- Carries the free end of a cabin floor bearer inside a submersible's ring frame. 13 a year.
- Datum: the hull's axis, with x to port and z up.
- Bearer: steel bar 30 mm wide. Its underside is at z −660 and its free end at x −530. Its other end is fixed to the frame.
- Frame: flange of 450 HB wear steel, 110 mm wide and 25 mm thick, with its inner face at radius 863.
- Under sea pressure the frame shrinks, and the bearer must slide up to 5 mm over the support.
- Load: 3 kN downward from crew and equipment.
- Cables run under the floor, so keep inboard of x −400 clear.
- Dry, painted cabin.

The support must hold the bearer up and leave it free to slide, so it is a plain ledge under the bar with no screw. I cut it from 20 mm S355, which welds to the frame's flange. The flange is hardened steel, so the weld needs low-hydrogen filler and the preheat that the steel's maker gives, or the frame may crack beside it.

The top is level at z −660 and runs from x −460 out to the flange, 96 mm. The bearer rests on 70 mm of it. At 3 kN that is 3,000 / (70 × 20) = 2.14 MPa, so 5 mm of sliding does no harm. The inboard edge drops 70 mm, straight down to the flange.

The third side is an arc of radius 862.9, 0.1 mm under the flange's, so the piece seats along its whole foot for welding. One flat laser cut makes all of it, without bends or machining.

CAD program (OpenSCAD, mm):

```openscad
// Floor cleat. The program's z = 0 lies 1800 mm below the hull's axis.

$fn = 720;

AXIS = 1800; // height of the hull's axis
HULL_R = 1050;
HULL_WALL = 32;
WEB_H = 130;
FLANGE_T = 25;
FRAME_R = HULL_R - HULL_WALL - WEB_H - FLANGE_T; // the cabin's clear radius
FLOOR_Z = 1200;
FLOOR_T = 10;
BEARER_H = 50;
CLEAT_X = 460;
RIB_T = 20;
BEARER_TOP = FLOOR_Z - FLOOR_T;

module floor_cleat() {
    rotate([90, 0, 0])
        linear_extrude(height = RIB_T, center = true)
            intersection() {
                translate([-CLEAT_X - FRAME_R, BEARER_TOP - BEARER_H - FRAME_R])
                    square(FRAME_R);
                translate([0, AXIS])
                    circle(r = FRAME_R - 0.1);
            }
}

floor_cleat();
```
